- Carries a camera cradle between two pivots and rolls with it under a drone.
- Datum: x is the roll axis, forward; the tilt axis runs along y at x = 22 mm.
- Roll motor behind: output face at x = -47 mm, 50 mm across, four M3 on a 20 mm circle, 8 mm hollow shaft with cables.
- Tilt motor: fixed face at y = 89.5 mm, 50 mm across, four M3 on a 36 mm circle, plug 10 mm off its axis.
- Other pivot: 6 x 13 x 5 mm bearing, from y = -89.8 to -94.8 mm. A 4 mm stop pin on the cradle, 14 mm from the axis, reaches y = -92 mm and swings from 30° below forward to 110° above it.
- Roll stop on the arm behind: radius 26 to 29 mm, ±8° about the bottom, x = -60 to -55.5 mm. Roll ±35°.
- Snap caps with 53.5 mm spigots close both ends at y = ±108 mm. A disc, 33 mm across and 0.8 mm thick, is taped over the roll motor's screws.
- With its 410 g camera the cradle sweeps 54 mm behind the tilt axis; a large camera tilts only near straight down.
- The ground is 90 mm below the roll axis.
- Load: 1.6 kg cradle, 47 N at 3 g; sag matters. Rain. 50 a year.

The yoke must span the camera stiffly, hide cables and hold a motor and a bearing in line. A hollow printed PA12 body does all this in one piece.

- It is a U of closed box section with 1.8 mm walls, 20 mm thick and 44 mm high, growing to 57 mm at the pivots. Material far from the middle gives the stiffness.
- The ends are 58 mm barrels. Rolled by 35°, they still clear the ground by a few millimetres.
- The hub at the roll motor is solid round a 28 mm screw well, because the whole load passes there. It lies flush with the front of the yoke's back and takes no room from the camera.
- Shallow registers centre both motors. The bearing's seat is bored to 13.03 mm after printing, since printed holes are too coarse.
- A curved slot takes the tilt pin. A notch of ±44.5° takes the ±8° lug and stops the roll just past 35°.
- Ports between hub, arms and barrels pass the cables and let the powder out; 2 mm holes drain water.

The model, in build123d:

```python
"""Yoke."""

import math
from build123d import *

CUT = Mode.SUBTRACT
BOND = 0.2  # play of a bonded round seat, on the diameter
M3_CLEAR = 3.4
ARM_ANGLES = (315, 225, 135, 45)
SERVO_D = 50
SERVO_H = 22
SERVO_BORE = 8
SERVO_FIXED_PCD = 36
SERVO_OUT_PCD = 20
SERVO_PLUG_R = 10
BARREL_D = 58
BARREL_WALL = 2
BULKHEAD = 3
CAP_T = 2.5
YOKE_WALL = 1.8
PRY_W, PRY_H, DRAIN_D = 8, 1.2, 2
ROLL_BACK = -81
ROLL_ROOM = 9
ROLL_X = ROLL_BACK + ROLL_ROOM + BULKHEAD
ROLL_SPLIT = -59.5
TONGUES = (60, 120, 240, 300)
HUB_OPENING, HUB_COVER, HUB_COVER_T = 28, 33, 0.8  # the yoke's hub lies flush with its back, to leave a large camera room
YOKE_Y, YOKE_BACK, YOKE_BEND, YOKE_T, YOKE_H, YOKE_END_H, YOKE_EDGE = 99, -48.5, 38, 20, 44, 57, 5
YOKE_FRONT = YOKE_BACK + YOKE_T / 2
TILT_X = 22
TILT_IN = 88.5
TILT_OUT = 108
ROLL_RANGE = 35
TILT_RANGE = (-30, 110)
BEARING_Y = -89.8
BEARING_SEAT = 13.03
BEARING_W = 5
TILT_STOP_R = 14


def polar(r, angle):
    return r * math.cos(math.radians(angle)), r * math.sin(math.radians(angle))


def rod(d, z0, z1, mode=Mode.ADD):
    """A round bar, or a hole, along z at the current places."""
    with Locations((0, 0, (z0 + z1) / 2)):
        Cylinder(d / 2, abs(z1 - z0), mode=mode)


def block(x0, x1, y0, y1, z0, z1, mode=Mode.ADD):
    with Locations(((x0 + x1) / 2, (y0 + y1) / 2, (z0 + z1) / 2)):
        Box(abs(x1 - x0), abs(y1 - y0), abs(z1 - z0), mode=mode)


def taper(d0, d1, z0, z1, mode=CUT):
    """A countersink, lead-in or drill point from diameter d0 at z0 to d1 at z1."""
    (z0, d0), (z1, d1) = sorted([(z0, d0), (z1, d1)])
    with Locations((0, 0, (z0 + z1) / 2)):
        Cone(d0 / 2, d1 / 2, z1 - z0, mode=mode)


def shape(points, plane=Plane.XY):
    """A face through corners (x, y), or (x, y, radius) where it is rounded."""
    face = Face(Wire.make_polygon([(p[0], p[1], 0) for p in points]))
    for x, y, r in (p for p in points if len(p) == 3):
        face = face.fillet_2d(r, [face.vertices().sort_by_distance((x, y, 0))[0]])
    return plane * (face if face.normal_at().Z > 0 else -face)


def lathe(points, mode=Mode.ADD):
    """Revolves corners (r, z) about z."""
    revolve(shape(points, Plane.XZ), Axis.Z, mode=mode)


def sector(points, start, end):
    """The solid that corners (r, z) sweep about z from one angle to another."""
    return Solid.revolve(shape(points, Plane.XZ), end - start, Axis.Z).rotate(Axis.Z, start)


def arc_block(r0, r1, z0, z1, start, end):
    return sector([(r0, z0), (r1, z0), (r1, z1), (r0, z1)], start, end)


def along_x(x=0, y=0, z=0):
    """A place whose z runs along +x."""
    return Location((x, y, z), (0, 90, 0))


def along_y(x=0, y=0, z=0, way=1):
    """A place whose z runs along +y, or -y."""
    return Location((x, y, z), (-90 * way, 0, 0))


SERVO_FIXED = [Pos(*polar(SERVO_FIXED_PCD / 2, angle)) for angle in ARM_ANGLES]
SERVO_OUT = [Pos(*polar(SERVO_OUT_PCD / 2, angle)) for angle in ARM_ANGLES]


def barrel(room, length, holes=(), opening=0, seat=1, notch=0):
    """A joint's barrel from its cap's face at z = 0: a room with a pocket for each of the cap's tongues, a bulkhead, and the motor's register and bore."""
    r, inner, face = BARREL_D / 2, BARREL_D / 2 - BARREL_WALL, room + BULKHEAD
    with BuildPart() as form:
        rod(BARREL_D, 0, length)
        lathe([(0, 0), (inner + 0.6, 0), (inner, 0.8), (inner, room), (0, room)], CUT)
        for angle in TONGUES:
            add(arc_block(inner - 1, inner + 0.8, 6.2, 8.7, angle - 11, angle + 11), mode=CUT)
        with Locations(Rot(0, 0, notch)):  # at the bottom, to pry the cap off and to drain
            block(inner - 1, r, -PRY_W / 2, PRY_W / 2, 0, PRY_H, CUT)
        if seat:
            rod(SERVO_D + 0.3, face, face + seat, CUT)
        if length > face + seat:
            rod(SERVO_D + 2, face + seat, length, CUT)
        if holes:
            Hole(opening / 2)
            with Locations(*holes):
                Hole(M3_CLEAR / 2)
    return form.part


def fit_barrel(place, room, length, *more, **named):
    """Clears the limb from a barrel's place and puts the barrel there."""
    with Locations(place):
        rod(BARREL_D - 1, 0, length, CUT)
        add(barrel(room, length, *more, **named))


YOKE_HUB = Pos(YOKE_FRONT, 0, 0) * Rot(0, -90, 0)
FAR_CAP, NEAR_CAP = along_y(TILT_X, TILT_OUT, way=-1), along_y(TILT_X, -TILT_OUT)
FIXED_OPENING, OUT_OPENING = 2 * SERVO_PLUG_R + 7, SERVO_BORE + 3


def yoke_form(wall):
    """The U, whose arms grow taller toward the barrels at their ends."""
    knee = YOKE_BACK + YOKE_BEND
    low, tall = (Plane.YZ * RectangleRounded(YOKE_T - 2 * wall, height - 2 * wall, YOKE_EDGE - wall).face() for height in (YOKE_H, YOKE_END_H))
    with BuildPart() as form:
        with BuildLine() as path:
            bend = JernArc((knee, -YOKE_Y), (-1, 0), YOKE_BEND, -90)
            back = Line(bend @ 1, (YOKE_BACK, YOKE_Y - YOKE_BEND))
            JernArc(back @ 1, back % 1, YOKE_BEND, -90)
        sweep(Pos(knee, -YOKE_Y) * low, path.wire())
        for y in (YOKE_Y, -YOKE_Y):
            loft([Pos(knee, y) * low, Pos(TILT_X, y) * tall], ruled=True)
    return form.part


def yoke_hub():
    """A drum from the yoke's front face at z = 0, solid round the screws' well. Behind it lie the rotor's register and bore."""
    face, length = YOKE_FRONT - ROLL_X - SERVO_H, YOKE_FRONT - ROLL_SPLIT - 0.5
    with BuildPart() as hub:
        rod(BARREL_D, 0, length)
        rod(HUB_COVER + 2 * BOND, 0, HUB_COVER_T, CUT)
        rod(HUB_OPENING, 0, face - BULKHEAD, CUT)
        rod(SERVO_D + 0.3, face, face + 1, CUT)
        rod(SERVO_D + 2, face + 1, length, CUT)
        Hole(OUT_OPENING / 2)
        with Locations(*SERVO_OUT):
            Hole(M3_CLEAR / 2)
    return hub.part


outside, inside, hub, length = yoke_form(0), yoke_form(YOKE_WALL), yoke_hub(), TILT_OUT - TILT_IN
with BuildPart() as yoke:
    add(outside)
    add(inside, mode=CUT)
    with Locations(FAR_CAP, NEAR_CAP):
        rod(BARREL_D + 0.4, -CAP_T, 0, CUT)
    with Locations(YOKE_HUB):
        rod(BARREL_D - 1, 0, YOKE_T + 1, CUT)
        add(hub)
    fit_barrel(FAR_CAP, length - BULKHEAD - 1, length, SERVO_FIXED, FIXED_OPENING, notch=270)
    fit_barrel(NEAR_CAP, length - BULKHEAD, length, seat=0, notch=90)
    with Locations(along_y(TILT_X)):  # seat of the 686 bearing and the slot of the tilt stop
        rod(18, BEARING_Y - BEARING_W, -TILT_IN)
        rod(BEARING_SEAT, BEARING_Y - BEARING_W, BEARING_Y, CUT)
        taper(BEARING_SEAT + 0.8, BEARING_SEAT, BEARING_Y - BEARING_W, BEARING_Y - BEARING_W + 0.4)
        rod(11.5, BEARING_Y, -TILT_IN, CUT)
        add(arc_block(TILT_STOP_R - 2.6, TILT_STOP_R + 2.6, -TILT_IN - BULKHEAD, -TILT_IN, -TILT_RANGE[1] - 11, 11 - TILT_RANGE[0]), mode=CUT)
    block(ROLL_X + SERVO_H + BULKHEAD, YOKE_FRONT - YOKE_WALL, -30, 30, -4.5, 4.5, CUT)  # cable and powder ports
    with GridLocations(0, 2 * YOKE_Y + 4, 1, 2):
        block(TILT_X - 30, TILT_X - 20, -4.5, 4.5, -7, 7, CUT)
    with Locations((TILT_X - 21, 0)), GridLocations(0, 2 * YOKE_Y, 1, 2):
        rod(DRAIN_D, -BARREL_D / 2, -YOKE_H / 2 + 1, CUT)
    with Locations(along_x()):  # notch of the roll stop
        add(arc_block(SERVO_D / 2, BARREL_D / 2 + 1, ROLL_SPLIT, ROLL_SPLIT + 4.7, -ROLL_RANGE - 9.5, ROLL_RANGE + 9.5), mode=CUT)

result = yoke.part
```
